Base of the rotating deck of a pallet wrapper. It joins the slewing ring below to the roller conveyor above. Datum: the axis of rotation; x runs along the conveyor, y across it.

1. The slewing ring has six M12 threads on a 380 mm circle, the first on the x axis.
2. A slip ring rotor is screwed on from above with two M6 screws at x = +30 and -30. Cables come up through its centre.
3. Two conveyor side plates, 4.76 mm thick, stand on it with inner faces at y = +560 and -560.
4. Two ribs, 6.35 mm thick, stand on it across the deck at x = +157.5 and -157.5, from side plate to side plate.
5. A full pallet and the deck put 6 kN on each side plate. Speed is 10 rpm.
6. Six are needed a year.

Load comes down at the side plates and has to reach a ring only 380 mm across. I use a flat S235 plate, 9.53 mm thick, 900 mm long and 1,150 mm across. It ends 10 mm outside each side plate, which leaves room for a weld.

By itself it would see 6,000 N x 370 mm / 13.6 cm³ = 163 MPa at the ring. That is below yield but springy, so the ribs are welded to it and take most of the bending. A thicker plate would only add mass to a part that turns.

The laser cuts everything in one go: six 13.5 mm holes for the ring, two 6.6 mm holes for the slip ring and a 30 mm cable hole on the axis. Two windows, 220 x 230 mm, lie between the ribs and take out 7.4 kg.

CAD program (CadQuery, mm):

```python
"""Table plate."""

import cadquery as cq

PLATE = 9.53
CLEAR = {6: 6.6, 8: 9, 10: 11, 12: 13.5}  # clearance holes

LANE_W = 1120
SLEW_TAPS = 380
SLIP_TAPS = [(-30, 0), (30, 0)]

windows = (
    cq.Workplane("XY")
    .pushPoints([(0, -385), (0, 385)])
    .rect(220, 230)
    .extrude(PLATE)
    .edges("|Z")
    .fillet(40)
)

result = (
    cq.Workplane("XY")
    .box(900, LANE_W + 30, PLATE, centered=(True, True, False))
    .edges("|Z")
    .fillet(8)
    .cut(windows)
    .faces(">Z")
    .workplane(origin=(0, 0, 0))
    .tag("top")
    .polarArray(SLEW_TAPS / 2, 0, 360, 6)
    .hole(CLEAR[12])
    .workplaneFromTagged("top")
    .pushPoints(SLIP_TAPS)
    .hole(CLEAR[6])
    .workplaneFromTagged("top")
    .pushPoints([(0, 0)])
    .hole(30)
)
```
